The outermost electrode of a vacuum capacitor surrounds a nest of tubes and is fixed to the inner face, our datum, of a 25 mm tantalum disc that already carries a tube with a rim 21.9 mm across. The opposing electrode's outer tube is 25 mm across with a round rim of 25.6 mm that comes within 1.6 mm of the datum, and it stands on a second 25 mm disc whose inner face is at 26.3 mm. Between this electrode and that tube we need about 11.5 pF and at least 1.2 mm clearance everywhere at 32 kV peak; the finished pack must pass a 32 mm opening and be heated to 1,400 °C in vacuum. Build rate: 5,000 a year.

Clearance and capacitance together set the diameter. At 28.5 mm outside with a 0.2 mm wall, the gap to the tube is 1.55 mm, and 1.25 mm at its rim. Over 24.4 mm of overlap, 0.0556 × 24.4/ln(28.1/25) gives 11.6 pF.

Tantalum stands the heating. It is spun in stages with vacuum anneals, trimmed and polished.

The closed end has a 2 mm outside radius. Its inner curve runs almost concentric with the opposing rim, so the gap stays between 1.25 and 1.4 mm round the corner. A 22.5 mm hole in the floor passes over the 21.9 mm rim and leaves a flat ring to weld to the disc.

The can is 26 mm high. Its open lip flares to 29.3 mm, which turns the edge away from the opposing electrode and still clears the 32 mm opening by 1.35 mm a side.

The part in CadQuery (millimetres):

```python
"""Can. The outermost electrode, which shrouds the pack; its lip flares away from the other set."""

import math

import cadquery as cq

CAN_D = 28.5
CAN_H = 26
CAN_R = 2
LIP_W = 0.4
LIP_R = 1
CAN_HOLE_D = 22.5
WALL_T = 0.2

r = CAN_D / 2
c = math.cos(math.radians(45))  # the lip flares at 45 degrees
bend_z = CAN_H - LIP_W - LIP_R * math.tan(math.radians(22.5))  # where the lip's bend starts
bend_r = LIP_R + WALL_T  # the bend's radius on the inside of the can

result = (
    cq.Workplane("XZ")
    # outside, from the axis up to the lip
    .moveTo(0, 0)
    .lineTo(r - CAN_R, 0)
    .tangentArcPoint((r, CAN_R), relative=False)
    .lineTo(r, bend_z)
    .tangentArcPoint((r + LIP_R * (1 - c), bend_z + LIP_R * c), relative=False)
    .lineTo(r + LIP_W, CAN_H)
    # the lip's edge is polished round and drawn square
    .lineTo(r + LIP_W - WALL_T * c, CAN_H + WALL_T * c)
    # inside, back down to the axis
    .lineTo(r + LIP_R - bend_r * c, bend_z + bend_r * c)
    .tangentArcPoint((r - WALL_T, bend_z), relative=False)
    .lineTo(r - WALL_T, CAN_R)
    .tangentArcPoint((r - CAN_R, WALL_T), relative=False)
    .lineTo(0, WALL_T)
    .close()
    .revolve(360, (0, 0, 0), (0, 1, 0))
    .faces("<Z")
    .workplane(origin=(0, 0, 0))
    .hole(CAN_HOLE_D)  # passes over the rim of the tube already on the can's disc
)
```
